This part closes the top of a delivery robot's base, above batteries and electronics and below the trolley. Datum: the middle of its rear edge; u runs forward and y sideways.
- Below: a 2 mm aluminium wall with straight sides at y = ±240. Its nose has 30 mm corners and a crown of 1,026 mm radius, with its tip at u = 587.
- Pillars, 18 mm across, end under the part at u = 56, 222 and 454, y = ±227.5. M8 screws from the trolley's rails above run into them.
- Two batteries, 181 x 77 x 167 mm each, stand side by side round u = 240 and must lift out past this part.
- Two decks with the electronics, 126 mm along u and 352 mm along y, lie one above the other from u = 8 to 134. They must lift out too.
- The tray opening above is 436 x 386 mm, centred at u = 254.5. Any closure must lift out through it.
- Spilled soup must not get in.
- 300 a year.

The trolley's load runs straight from rail to pillar, so the lid is only clamped between them and can be thin. I use 2 mm aluminium 5052, the same as the wall it is welded to, laser-cut to the wall's outline.

Its main feature is a hatch opening of 396 x 348 mm, centred at u = 248. Both batteries pass it, and so do the decks once they are drawn forward and turned lengthwise: 352 mm in 396 mm. A sealing margin of 16 mm all round makes the hatch plate 428 x 380 mm, which still lifts out through the tray opening.

Twelve 6 mm holes, 8 mm outside the opening's edge, take closed rivet nuts. A plain nut would leave a path for soup along the thread. The nuts are at most 140 mm apart, to keep the gasket pressed between them.

The six pillar holes are 10 mm for M8 screws. They are drilled in a jig after welding, since the heat would move holes cut beforehand. The trolley's rails, nose band and back panel must be bedded on the lid in silicone, or soup would creep under them to these holes, and over the lid's edges to the openings in the base's nose and back. There is no drain.

CAD program (CadQuery, mm):

```python
"""Cover lid.

The origin is on the floor, under the middle of the robot's drive axle, and -x is forward. The brief's u is -128 - x; the lid's top is at z = 310.
"""

import math
import cadquery as cq

ALU_T = 2
FLOAT = {4: 10, 5: 11, 8: 10}                             # wide holes by thread size, which take up the scatter between welded parts
HALF = 240
BOX_Z = 310
STEP_X = -128
NOSE, FLAT = (-715, 30, 78), 3                            # tip, corner radius and corner angle; the flat between two rolled arcs
HATCH_X, HATCH_OPENING, HATCH_LAP = -376, (396, 348), 16  # under the lowest tray; batteries and decks pass through it
HATCH_PITCH = (140, 125)
HATCH_R = 6
RIVET_NUT = (6, 14, 10)
POST = 25
RAIL_Y = HALF - POST / 2
BOLT_X = (-582, -350, -184)


def grid(xs, ys):
    return [(x, y) for x in xs for y in ys]


def about(middle, pitch):
    return middle - pitch / 2, middle + pitch / 2


def polar(radius, angle):
    return radius * math.cos(math.radians(angle)), radius * math.sin(math.radians(angle))


BOLT_AT = grid(BOLT_X, (-RAIL_Y, RAIL_Y))                 # one jig drills chassis, cover and trolley to this pattern after welding
HATCH_AT = (grid([HATCH_X + k * HATCH_PITCH[0] for k in (-1, 0, 1)], about(0, HATCH_OPENING[1] + HATCH_LAP))
            + grid(about(HATCH_X, HATCH_OPENING[0] + HATCH_LAP), [k * HATCH_PITCH[1] for k in (-1, 0, 1)]))


def crown(end):
    """For the nose: its crown's radius, and the x at which the straight sides end."""
    tip, radius, angle = end
    c, s = polar(1, angle)
    big = (HALF - radius * (1 - c) - FLAT * s) / c
    return big, tip + radius * s + FLAT * c + big * (1 - s)


def plan():
    """The outline of the lid, seen from above."""
    tip, radius, angle = NOSE
    c, s = polar(1, angle)
    x = crown(NOSE)[1]
    x1, y1 = x - radius * s, HALF - radius * (1 - c)
    x2, y2 = x1 - FLAT * c, y1 - FLAT * s
    return (
        cq.Workplane("XY", origin=(0, 0, BOX_Z - ALU_T))
        .moveTo(STEP_X, HALF)
        .lineTo(x, HALF)
        .tangentArcPoint((x1, y1), relative=False)
        .lineTo(x2, y2)
        .threePointArc((tip, 0), (x2, -y2))
        .lineTo(x1, -y1)
        .tangentArcPoint((x, -HALF), relative=False)
        .lineTo(STEP_X, -HALF)
        .close()
    )


hatch = (
    cq.Workplane("XY", origin=(HATCH_X, 0, BOX_Z - ALU_T))
    .rect(*HATCH_OPENING)
    .extrude(ALU_T)
    .edges("|Z")
    .fillet(HATCH_R)
)

result = (
    plan()
    .extrude(ALU_T)
    .cut(hatch)
    .faces(">Z")
    .workplane(origin=(0, 0, BOX_Z))
    .pushPoints(BOLT_AT)
    .hole(FLOAT[8])
    .pushPoints(HATCH_AT)
    .hole(RIVET_NUT[0])
)
```
